Two of these upright plates, 6,000 a year, tie a walking toy together: decks, axle, leg studs and solar roof. Coordinates are (rearward, up) in mm from the motor's axis on the lower deck's top face.

The lower deck is 2 mm thick with a slot from -13 to 33. The upper deck sits on a 15 mm spacer, with a slot from -3 to 19.5. Both slots accept 2.2 mm of thickness, and a screw at each end of the spacer pulls the decks together. A 2 mm axle turns at (-7.1, -10); it arrives with its gear fitted and must go in from below. M3 leg studs bolt on at (0.5, 21) and (27.5, -7.5). A retainer on the outer face takes two M2 screws at (0.8, -11) and (21, -9.5).

The 53 mm square panel is glued on top, its centre at (12.5, 48.8), rising 3° to the rear. A child's tug on a corner puts up to 13 N of lift and 350 N mm fore and aft on one plate. Outdoor use.

One flat profile can do all these jobs, so it is laser-cut from 2 mm acrylic, and every hole position comes from the same cut.

The waist between the decks is 15.1 mm tall, 0.1 mm more than the spacer, so the deck screws clamp it. Below, two lugs carry the axle and the rear stud. The axle's seat is a 2.15 mm slot open at the bottom; the body's weight presses its closed end onto the axle. The retainer's screws form their own threads in 1.7 mm holes, which saves nuts.

The mast narrows to 14 mm at the top, where the 3° edge beds the panel. There the fore-and-aft tug gives 350 / (2 × 14² / 6) = 5.4 MPa. Two slanted louvres pierce the mast and leave at least 3 mm of material around them. The lugs have 2 mm corner radii.

The part in build123d (millimetres):

```python
"""Side plate."""

from math import radians, tan
from build123d import *

SHEET = 2  # all plates
M3_HOLE = 3.2
M2_PILOT = 1.7  # the retainer's M2 screws form their own thread
SPACER_L = 15
DECK_GAP = SPACER_L + 0.1  # the side plates' waist is a little taller than the spacer, so its screws clamp them between the decks
INNER_CORNER = 0.8
WAIST_FRONT_LOW, WAIST_FRONT_HIGH, WAIST_REAR = -16, -12, 35.5  # the part between the decks
MAST_FRONT, MAST_REAR, MAST_KNEE = -3, 19.5, 28
MAST_TOP_FRONT, MAST_TOP = 5.5, 48.5
ROOF_SLOPE = 3
LOUVRE_W, LOUVRE_ANGLE = 2.2, 35
LOUVRES = [((9.5, 28.5), 10), ((10, 35.5), 13)]  # middle, length
KEEL_FRONT, KEEL_REAR = -13, 33  # the part that passes through the lower deck
KEEL_Z = -5  # between the two lugs
AXLE_LUG_REAR, AXLE_LUG_Z = 4.5, -14.5
PIVOT_LUG_FRONT, PIVOT_LUG_Z = 17, -13.5
LUG_CORNER = 2
SEAT_W = 2.15  # the axle's open seats
RETAINER_SCREWS = [(0.8, -11), (21, -9.5)]
MODULE = 0.5
TEETH = 18
WORM_PITCH_D = 5
MESH_ALLOWANCE = 0.1
CENTRES = (WORM_PITCH_D + MODULE * TEETH) / 2 + MESH_ALLOWANCE
AXLE = (-CENTRES, -10)
GUIDE = (0.5, 21)  # stud in the front leg's slot
PIVOT = (27.5, -7.5)  # stud of the rear leg
PANEL_Y = (MAST_TOP_FRONT + MAST_REAR) / 2  # centred on the masts


def corners(sketch, *points):
    """The sketch's vertices nearest to these points."""
    return [sketch.vertices().sort_by_distance((*p, 0))[0] for p in points]


def roof_z(y):
    """Height of the mast's top edge, which rises to the rear."""
    return MAST_TOP + (y - PANEL_Y) * tan(radians(ROOF_SLOPE))


lugs = [(KEEL_FRONT, AXLE_LUG_Z), (AXLE_LUG_REAR, AXLE_LUG_Z), (AXLE_LUG_REAR, KEEL_Z),
        (PIVOT_LUG_FRONT, KEEL_Z), (PIVOT_LUG_FRONT, PIVOT_LUG_Z), (KEEL_REAR, PIVOT_LUG_Z)]
top = [(MAST_REAR, roof_z(MAST_REAR)), (MAST_TOP_FRONT, roof_z(MAST_TOP_FRONT))]
knee = (MAST_FRONT, MAST_KNEE)
with BuildPart() as plate:
    with BuildSketch() as side:
        Polygon(*lugs, (KEEL_REAR, 0), (WAIST_REAR, 0), (WAIST_REAR, DECK_GAP), (MAST_REAR, DECK_GAP), *top, knee,
                (MAST_FRONT, DECK_GAP), (WAIST_FRONT_HIGH, DECK_GAP), (WAIST_FRONT_LOW, 0), (KEEL_FRONT, 0), align=None)
        fillet(corners(side, *lugs, knee), LUG_CORNER)
        fillet(corners(side, *top), INNER_CORNER)
        with Locations(GUIDE, PIVOT):
            Circle(M3_HOLE / 2, mode=Mode.SUBTRACT)
        with Locations(*RETAINER_SCREWS):
            Circle(M2_PILOT / 2, mode=Mode.SUBTRACT)
        SlotCenterPoint((AXLE[0], AXLE_LUG_Z), AXLE, SEAT_W, mode=Mode.SUBTRACT)  # the axle is laid in from below
        for middle, length in LOUVRES:
            with Locations(middle):
                RectangleRounded(length, LOUVRE_W, 0.5, rotation=LOUVRE_ANGLE, mode=Mode.SUBTRACT)
    extrude(amount=SHEET)

result = plate.part
```
